Left of a gate drive's middle, seen from its flange, this greased rail guides 32 x 14 mm rollers: a pivot roller that must stop 20 mm from the flange and then bears 6.1 kN upward, and a guide roller that runs from 144 to 80 mm and there bears 4.5 kN downward. The pivot's carrier passes 15.2 mm from the side plate and has a key, 82 to 87 mm behind the pivot, its top 15.93 mm above the rollers' axis, which must keep it straight in travel and rise 2.1 mm only with the pivot seated. The plate has 6 mm dowels at 28 mm (21.25 up) and 71 mm (21.25 down) and M4 threads at 9, 39, 75, 128 (22.2 up) and 9, 60, 94, 128 (22.2 down); covers lie 27 mm up and down, the cylinder begins at 162 mm, and 400 are needed yearly.

The pivot roller presses on its track with √(6,100 N x 115,000 MPa / (π x 14 x 16 mm²)) = 1.0 GPa, so the rail must be hard. I mill it from 440C, harden it, then wire-cut the track and grind the seats. Everything is cut right through except the screw heads' seats, and it has no threads.

The track is 32.06 mm high, 0.06 mm more than the rollers. Its closed round end stops the pivot roller at 20 mm. The other end is open, as the guide roller's rim comes within 1.5 mm of it at 144 mm.

In travel the key runs 0.1 mm under the upper wall, so the carrier can hardly tilt. A notch from 100.8 to 107.1 mm, 2.5 mm deep, lets it rise. The key fits in only within 0.1 mm of the pivot's seat.

The rail is 15 mm thick, 0.2 mm clear of the carrier, so the screw heads are sunk 4.4 mm. The front dowel hole is round. The rear one is 0.5 mm longer, so the dowels' spacing need not be exact.

The model, in OpenSCAD:

```openscad
// Opposite guide rail.

$fn = 96;

QUENCH_R = 0.762;
CLEAR = 4.5;  // M4
SLIP = 0.02;
PIVOT_SHUT = 20;
ROLLER_D = 32;
TRACK_W = ROLLER_D + 0.06;
KEY_REAR = 87;
KEY_PLAY = 0.1;
KEY_TOP = TRACK_W / 2 - KEY_PLAY;
KEY_LEAN = KEY_TOP / KEY_REAR;  // its back and the notch's follow its swing about the pivot
NOTCH_L = 6.2;
NOTCH_TOP = 18.5;
NOTCH_R = 0.5;
RAIL_FRONT = 0.5;
RAIL_REAR = 161.5;
RAIL_H = 53;
RAIL_T = 15;
RAIL_SCREW_X = [[1, [9, 39, 75, 128]], [-1, [9, 60, 94, 128]]];  // side, places along it
RAIL_ROW = 22.2;
RAIL_BORE = 8.6;
RAIL_SINK = 4.4;
DOWEL_X = [28, 71];  // round hole, slotted hole
DOWEL_ROW = 21.25;
DOWEL_D = 6;
DOWEL_SLOT = 0.5;

// The far plate and its rail are drawn turned over: their up is -1.
up = -1;
eps = 0.01;

function rail_screws(up) = [for (row = RAIL_SCREW_X, x = row[1]) [x, up * row[0] * RAIL_ROW]];

function key_back(z) = KEY_REAR - KEY_LEAN * (z - KEY_TOP);

module slot(from, to, d) {
    hull()
        for (p = [from, to])
            translate(p) circle(d = d);
}

// The rollers' track in x and z; its round end is the pivot's seat.
module rail_track() {
    slot([PIVOT_SHUT + (TRACK_W - ROLLER_D) / 2, 0], [RAIL_REAR + 1, 0], TRACK_W);
}

// The notch that takes the key.
module rail_notch(up) {
    low = KEY_TOP - 1;
    front = PIVOT_SHUT + KEY_REAR - NOTCH_L;
    offset(r = NOTCH_R) offset(delta = -NOTCH_R)
        polygon([
            [PIVOT_SHUT + KEY_PLAY + key_back(low), up * low],
            [PIVOT_SHUT + KEY_PLAY + key_back(NOTCH_TOP), up * NOTCH_TOP],
            [front, up * NOTCH_TOP],
            [front, up * low]
        ]);
}

module dowel_holes(up) {
    translate([DOWEL_X[0], up * DOWEL_ROW])
        circle(d = DOWEL_D + SLIP);
    translate([DOWEL_X[1], -up * DOWEL_ROW])
        slot([-DOWEL_SLOT / 2, 0], [DOWEL_SLOT / 2, 0], DOWEL_D + SLIP);
}

// open to the rail's edge
module counterbore() {
    r = RAIL_BORE / 2;
    hull()
        for (y = [0, RAIL_BORE])
            translate([0, y, 0])
                rotate_extrude()
                    polygon([
                        [0, -RAIL_SINK],
                        for (a = [-90 : 7.5 : 0])
                            [r - QUENCH_R + QUENCH_R * cos(a),
                             -RAIL_SINK + QUENCH_R + QUENCH_R * sin(a)],
                        [r, eps],
                        [0, eps]
                    ]);
}

module rail_profile() {
    difference() {
        translate([RAIL_FRONT, -RAIL_H / 2])
            square([RAIL_REAR - RAIL_FRONT, RAIL_H]);
        rail_track();
        rail_notch(up);
        dowel_holes(up);
    }
}

difference() {
    translate([0, RAIL_T, 0])
        rotate([90, 0, 0])
            linear_extrude(RAIL_T)
                rail_profile();
    for (p = rail_screws(up))
        translate([p[0], RAIL_T, p[1]])
            rotate([-90, 0, 0])
                rotate([0, 0, p[1] > 0 ? 180 : 0]) {
                    counterbore();
                    translate([0, 0, -RAIL_T - eps])
                        cylinder(d = CLEAR, h = RAIL_T + 2 * eps);
                }
}
```
